Design the bevel gear that tilts a robot's wrist head. Distances run outward from the wrist centre along the tilt axis.

- Pinion: 12 teeth, module 1.5, shift +0.3, straight bevel; its axis crosses the tilt axis squarely at 28 mm. Ratio 56:12.
- Head: side face at 28 mm, with a 30 mm bore 2 mm deep. This gear is fixed to it and also acts as its trunnion.
- A 30 × 42 × 7 mm shaft seal sits in the fork from 31 to 38 mm, on a 52 mm boss that ends at 38 mm.
- Outer bearing: 30 × 42 × 7 mm, from 45 to 52 mm, in a fixed cover whose inner face is at 44.5 mm.
- The gear's room is 87 mm across; its floor, round the boss, is at 32.5 mm.
- Torque: 20 N m rated, 36 N m peak, both ways; swing ±115°.
- Assembled from outside, through the open cover.
- 1,500 a year, greased.

Gear, seal track and trunnion are one piece, so the teeth run true to the bearing. It is turned from 16MnCr5. The 56 teeth are milled, the part is case-hardened, the journals are ground, and the teeth are lapped with their pinion.

The crown is 84.4 mm across in the 87 mm room. Its web is 5 mm thick, from 39 to 44 mm: 1 mm off the fork's boss and 0.5 mm off the cover. Inward, a 29.98 mm track runs in the seal, and a 27.48 mm pilot in front of it enters the head's bore. Outward, a 34 mm shoulder and a 30 mm journal carry the bearing.

Everything that fixes it must fit inside that 30 mm, and go in from outside. Four M4 screws on a 19 mm circle, their heads sunk 8 mm, hold only about 37 N m by friction, which is no margin over 36. Two 6 mm pins on the same circle therefore take the torque: 36 / 0.019 = 1.9 kN each.

The pilot is thinner than the track for the seal's sake. A 30 mm lip that faces the incoming pilot needs a cone that starts at 27.5 mm, and there is no room for a fitting sleeve. A 29.98 mm pilot with a 0.5 mm chamfer would start at 29 mm, and its edge could cut the lip or fold it back. The last 2 mm are therefore 27.48 mm, and a cone from 28 to 31 mm, at 23° to the axis, leads up to the track. The pins reach out to 25 mm, which leaves 1.2 mm of the pilot outside them.

The head's designer is asked to make its bore 27.5 mm, still 2 mm deep, because a 30 mm bore would not centre this pilot.

The part in build123d (millimetres):

```python
"""Tilt gear."""

import math
from functools import cache
from types import SimpleNamespace as Sizes
from build123d import *

def polar(radius, angle, centre=(0, 0)):
    return centre[0] + radius * math.cos(math.radians(angle)), centre[1] + radius * math.sin(math.radians(angle))


def circle_of(count, diameter, start=0):
    return [polar(diameter / 2, start + 360 * k / count) for k in range(count)]


def stage(module, pinion, wheel, shift=0.3):
    """A spur pair; the pinion's profile is shifted out as far as the wheel's is shifted in."""
    return Sizes(pinion=(module, pinion, shift), wheel=(module, wheel, -shift), centres=module * (pinion + wheel) / 2, ratio=wheel / pinion)


LEAD = 0.5
PLAY = 0.04
BACKLASH, BEVEL_BACKLASH = 0.01, 0.02  # off each gear's teeth, as set
CLEAR = {3: 3.4, 4: 4.5, 5: 5.5, 6: 6.6, 8: 9, 10: 11}
COUNTERBORE = {3: 6.5, 4: 8, 5: 9.5, 6: 11, 8: 14}
WRIST_STAGE = stage(0.8, 30, 40, 0)
CROWN = Sizes(module=1.5, teeth=(12, 56), shift=0.3, face=8, run_out=0.04)
HUB_BEARING, WRIST_SEAL = (30, 42, 7), (30, 42, 7)
CROWN_WEB = (39, 44)
TILT_SINK = 8  # of the screws in the tilt gear
TILT_HALF = 28
TILT_PIN, TILT_CIRCLE = (6, 16), 19
TILT_PINS, TILT_SCREWS = circle_of(2, TILT_CIRCLE), circle_of(2, TILT_CIRCLE, 60) + circle_of(2, TILT_CIRCLE, 120)
TILT_PILOT, TILT_CONE = 27.5, 3  # the pilot slips through the seal's lip, and the cone behind it opens the lip to the track
CUT = Mode.SUBTRACT


def turned(profile, plane=Plane.XY, at=(0, 0), mode=Mode.ADD):
    """A profile of (radius, height) revolved about the plane's normal through a spot."""
    solid = plane * Pos(*at) * Solid.revolve(Face(Wire.make_polygon([(r, 0, z) for r, z in profile])), 360, Axis.Z)
    return solid if mode == Mode.PRIVATE else add(solid, mode=mode)


def shaft(start, *steps, lead=LEAD, **where):
    """Diameters in a row, each (diameter, height at which it ends), with their outer corners chamfered."""
    profile, way = [(0, start)], math.copysign(lead, steps[-1][1] - start)
    sizes = [0, *(d for d, _ in steps), 0]
    for k, (d, end) in enumerate(steps):
        profile += [(d / 2 - lead, start), (d / 2, start + way)] if lead and d - sizes[k] > 3 * lead else [(d / 2, start)]
        profile += [(d / 2, end - way), (d / 2 - lead, end)] if lead and d - sizes[k + 2] > 3 * lead else [(d / 2, end)]
        start = end
    return turned([*profile, (0, start)], **where)


def holes(spots, d, start, end, plane=Plane.XY, mode=CUT):
    add([plane * Pos(*spot, min(start, end)) * Solid.make_cylinder(d / 2, abs(end - start)) for spot in spots], mode=mode)


def counterbored(spots, size, top, seat, end, plane=Plane.XY):
    holes(spots, COUNTERBORE[size], top, seat, plane)
    holes(spots, CLEAR[size], seat, end, plane)


def flank(module, count, shift, dedendum=1.25, backlash=BACKLASH):
    """An involute flank from root to tip: (radius, angle from the middle of the tooth)."""
    pressure, pitch = math.radians(20), module * count / 2
    base, root, tip = pitch * math.cos(pressure), pitch + module * (shift - dedendum), pitch + module * (shift + 1)
    involute = lambda a: math.tan(a) - a
    half = (math.pi / 2 + 2 * shift * math.tan(pressure) - backlash / module) / count + involute(pressure)
    return [(r, math.degrees(half - involute(math.acos(min(base / r, 1))))) for r in (root + (tip - root) * k / 5 for k in range(6))]


def bevel(pair, which):
    """A straight bevel gear with its apex at the origin. spot() gives (radius, height) so far over the pitch cone, at the heel (1) or the toe."""
    count, shift = pair.teeth[which], -pair.shift if which else pair.shift
    cone, distance = math.atan2(count, pair.teeth[1 - which]), pair.module * math.hypot(*pair.teeth) / 2
    spot = lambda over, share=1: (share * (distance * math.sin(cone) + over * math.cos(cone)), share * (distance * math.cos(cone) - over * math.sin(cone)))
    virtual, gap = count / math.cos(cone), []
    for r, angle in flank(pair.module, virtual, shift, 1.15, BEVEL_BACKLASH):
        radius, height = spot(r - pair.module * virtual / 2)
        gap.append(Vector(*polar(radius, 180 / count - angle / math.cos(cone)), height))
    return Sizes(count=count, cone=math.degrees(cone), spot=spot, gap=gap, toe=1 - pair.face / distance, run_out=pair.run_out, tip=(1 + shift) * pair.module, under=-1.6 * pair.module)


def bevel_gaps(gear):
    """Cuts the tooth gaps, which taper to the apex."""
    side = [*gear.gap, gear.gap[-1] * 2 - gear.gap[-2]]
    ends = []
    for share in gear.toe - gear.run_out, 1.04:
        left, right = ([Vector(p.X, hand * p.Y, p.Z) * share for p in side] for hand in (1, -1))
        ends.append(Wire([Edge.make_spline(left), Edge.make_line(left[-1], right[-1]), Edge.make_spline(right[::-1]), Edge.make_line(right[0], left[0])]))
    gap = Solid.make_loft(ends, ruled=True)
    add([gap.rotate(Axis.Z, (k + 0.5) * 360 / gear.count) for k in range(gear.count)], mode=CUT, clean=False)


def crown_gear(*hub):
    """A dished crown wheel. z = 0 is its apex, on the pinion's axis, 28 mm from the wrist's centre, and z points outward; the steps of its hub are given from the wrist's centre."""
    gear, apex = bevel(CROWN, 1), WRIST_STAGE.centres
    (web, back), toe, heel = (y - apex for y in CROWN_WEB), gear.spot(gear.tip, gear.toe), gear.spot(gear.tip)
    turned([(0, web), (toe[0] + toe[1] - web, web), toe, heel, (heel[0], back), (0, back)])
    bevel_gaps(gear)
    shaft(hub[0] - apex, *[(d, y - apex) for d, y in hub[1:]], (34, back + 1), (HUB_BEARING[0], back + 1 + HUB_BEARING[2]))


@cache
def make_tilt_gear():
    pilot, track, web = TILT_PILOT - PLAY / 2, WRIST_SEAL[0] - PLAY / 2, CROWN_WEB[0] + 1
    with BuildPart() as gear:
        crown_gear(TILT_HALF - 2, (pilot, web))
        turned([(r, y - WRIST_STAGE.centres) for r, y in ((0, TILT_HALF), (pilot / 2, TILT_HALF), (track / 2, TILT_HALF + TILT_CONE), (track / 2, web), (0, web))])
        counterbored(TILT_SCREWS, 4, 30, CROWN_WEB[1] + 1 + HUB_BEARING[2] - TILT_SINK - WRIST_STAGE.centres, -5)
        holes(TILT_PINS, TILT_PIN[0], -5, 30)
    return gear.part


result = make_tilt_gear()
```
